We need the housing at the end of a drone's arm that carries the motor on top and its speed controller below. Origin: motor axis, at the height of the arm's axis.

- **Arm:** a carbon tube, 30 mm outside, ends 42 mm from the motor axis. It comes drilled for 3.2 mm rivets at 68 and 77 mm, 35° above horizontal on both sides.
- **Motor:** its base has a 26.97 mm pilot and a 41 mm flange seated at +9 mm, with four M3 threads on a 34 mm circle, reached from below. The spinning bell is 74 mm across and starts at +12.5 mm.
- **Controller:** 60 mm across, with notches of 5 mm radius round the cover's screws, on a cover at −8 mm, rising to +3 mm. The cover has three M3 screws on a 63 mm circle, one of them opposite the arm, and two 3 mm holes that let air in and rain out.
- **Wiring:** a supply plug of 16 × 8 mm has to pass into the tube, and a phase plug of 20 × 8 mm, with 2.4 mm bevels at one end, down from the motor.

Proof load 165 N upward on the motor axis. The windings need cooling air. Outdoor use, 3,600 a year.

At 3,600 a year a die-casting tool pays, and one A380 casting joins tube, motor and controller. The body is a 75 mm cup with a 2.5 mm wall, open below for the controller. Its rim stops at +11.5 mm, 1 mm under the bell.

The motor sits on a 3 mm deck. Casting alone can't centre it, so a 27 mm register is bored for the pilot.

The neck is cored by a slide, then bored to 30.16 mm over 42 mm of tube, which leaves a thin gap for epoxy. About the middle of that seat the proof load makes 165 N × 63 mm = 10.4 N m. Adhesive and four rivets hold it, and the drilled holes set the motor level.

A 22 × 12 mm way passes the supply plug, and a 10 × 22 mm slot in the deck the phase plug. Six 5 mm holes feed air to the windings. Three posts, ribbed to the wall, are tapped for the cover. The pod is powder coated, but the register, the motor's seat, the neck's bore, its rivet holes and the threads are masked: the coat would close the pilot's 0.03 mm of play and the gap for the epoxy, and narrow the 3.3 mm holes until the 3.2 mm rivets jam.

The model, in build123d:

```python
"""Motor pod."""

import math
from build123d import *

TUBE_D = 30
POD_R, POD_WALL, POD_BOTTOM, POD_TOP, POD_DECK, POD_GATE = 37.5, 2.5, -8, 11.5, (6, 9), (8, 2)
NECK_START, NECK_END, TUBE_END, NECK_R, BAND_R, NECK_BORE = -84, -39.5, -42, 17.2, 18, 30.163  # 1 3/16 inch
NECK_BANDS, NECK_RIVETS, NECK_RIVET_ANGLE = ((-84, -62), (-57, -51), (-46, -39.5)), (-77, -68), 35
POD_WAY, POD_WAY_DRAFT = (22, 12, 3), 3  # for the harness and its plug
COVER_SCREW_R, COVER_SCREW_ANGLES, BASE_SCREW_R = 31.5, (0, 120, 240), 17
PHASE_R, PHASE_ANGLE, PHASE_SLOT, DECK_VENT_ANGLES, DECK_HOLE = 26, 285, (10, 22), (42, 60, 78, 162, 180, 198), 5
REGISTER = 27
MIN = (Align.CENTER, Align.CENTER, Align.MIN)


def sin(angle):
    return math.sin(math.radians(angle))


def cos(angle):
    return math.cos(math.radians(angle))


def polar(radius, angle, across=0):
    return (radius * cos(angle) - across * sin(angle), radius * sin(angle) + across * cos(angle))


def facing(point, way):
    return Plane(origin=point, z_dir=way).location


def outline(points, plane=Plane.XY):
    """The face within the corners, looking along the plane's normal."""
    points = list(points)
    area = sum(a[0] * b[1] - a[1] * b[0] for a, b in zip(points, points[1:] + points[:1]))
    return Face(Wire.make_polygon([plane.from_local_coords(p) for p in points[::1 if area > 0 else -1]]))


NECK_RIVET_PLACES = [facing((x, s * BAND_R * cos(NECK_RIVET_ANGLE), BAND_R * sin(NECK_RIVET_ANGLE)), (0, s * cos(NECK_RIVET_ANGLE), sin(NECK_RIVET_ANGLE))) for x in NECK_RIVETS for s in (1, -1)]
COVER_SCREWS = [polar(COVER_SCREW_R, a) for a in COVER_SCREW_ANGLES]
BASE_SCREWS = [polar(BASE_SCREW_R, a) for a in range(45, 360, 90)]


def rib(start, end, width):
    a, b = Vector(*start), Vector(*end)
    side = Vector(a.Y - b.Y, b.X - a.X).normalized() * width / 2
    return outline([tuple(p)[:2] for p in (a - side, b - side, b + side, a + side)])


def pod_core(machined):
    """The tube's seat and the wire way into the pod."""
    r, (mouth, floor) = NECK_BORE / 2, (0, 0) if machined else (0.25, 1)
    with BuildPart() as core:
        revolve(outline([(NECK_START, 0), (NECK_START, r + 0.6), (NECK_START + 0.6 + mouth, r - mouth), (TUBE_END, r - floor), (TUBE_END, 0)]), Axis.X)
        with BuildSketch(Plane.YZ.offset(TUBE_END)):
            RectangleRounded(*POD_WAY)
        extrude(amount=10, taper=POD_WAY_DRAFT)
    return core.part


machined = True

inner, (under, deck) = POD_R - POD_WALL, POD_DECK
with BuildPart() as pod:
    revolve(outline([(0, POD_BOTTOM), (POD_R - 0.3, POD_BOTTOM), (POD_R, 0), (POD_R - 0.4, POD_TOP), (0, POD_TOP)], Plane.XZ), Axis.Z)
    with Locations((POD_R + 0.1, 0, 0)):  # land of the gate
        Box(2, *POD_GATE, align=(Align.MAX, Align.CENTER, Align.CENTER))
    for height in (deck, POD_BOTTOM):  # bridge to the neck
        extrude(outline([(NECK_END - 1, -14), (-30, -14), (-30, 14), (NECK_END - 1, 14)]), height, taper=2)
    neck = [p for a, b in NECK_BANDS for p in ((a - 1, NECK_R), (a, BAND_R), (b, BAND_R), (b + 1, NECK_R))]
    revolve(outline([(NECK_START, 0), *neck[1:-2], (NECK_END - 1.5, BAND_R), (NECK_END, TUBE_D / 2), (NECK_END + 0.8, 0)]), Axis.X)
    revolve(outline([(0, POD_BOTTOM), (inner, POD_BOTTOM), (inner - 0.7, under - 1), (inner - 1.7, under), (0, under)], Plane.XZ), Axis.Z, mode=Mode.SUBTRACT)
    revolve(outline([(0, deck), (inner - 1.7, deck), (inner - 0.5, deck + 0.8), (inner, POD_TOP), (0, POD_TOP)], Plane.XZ), Axis.Z, mode=Mode.SUBTRACT)
    with Locations(*[(*p, POD_BOTTOM) for p in COVER_SCREWS]):
        Cone(3.1, 3.7, under - POD_BOTTOM, align=MIN)
    extrude([Pos(0, 0, under) * rib(polar(COVER_SCREW_R, a), polar(inner + 1, a), 5.5) for a in COVER_SCREW_ANGLES], POD_BOTTOM - under, taper=2.5)
    add(pod_core(machined), mode=Mode.SUBTRACT)
    with Locations((0, 0, under)):  # register for the motor base
        Cylinder(REGISTER / 2 - 0.4 * (not machined), deck - under, align=MIN, mode=Mode.SUBTRACT)
    with Locations(*[(*polar(PHASE_R, a), under) for a in DECK_VENT_ANGLES]):  # cooling air
        Cone(DECK_HOLE / 2 + 0.25, DECK_HOLE / 2, deck - under, align=MIN, mode=Mode.SUBTRACT)
    with BuildSketch(Plane.XY.offset(under)):  # passes the phase plug
        with Locations(Rot(0, 0, PHASE_ANGLE) * Pos(PHASE_R, 0)):
            RectangleRounded(*PHASE_SLOT, 3.5)
    extrude(amount=deck - under, taper=3, mode=Mode.SUBTRACT)
    if machined:
        with Locations(*BASE_SCREWS):
            Hole(1.7)
        with Locations(*[(*p, POD_BOTTOM) for p in COVER_SCREWS]):
            Cylinder(1.5, 8, align=MIN, mode=Mode.SUBTRACT)
            Cylinder(1.25, 11, align=MIN, mode=Mode.SUBTRACT)
        with Locations(*NECK_RIVET_PLACES):
            Cylinder(1.65, 12, mode=Mode.SUBTRACT)

result = pod.part
```
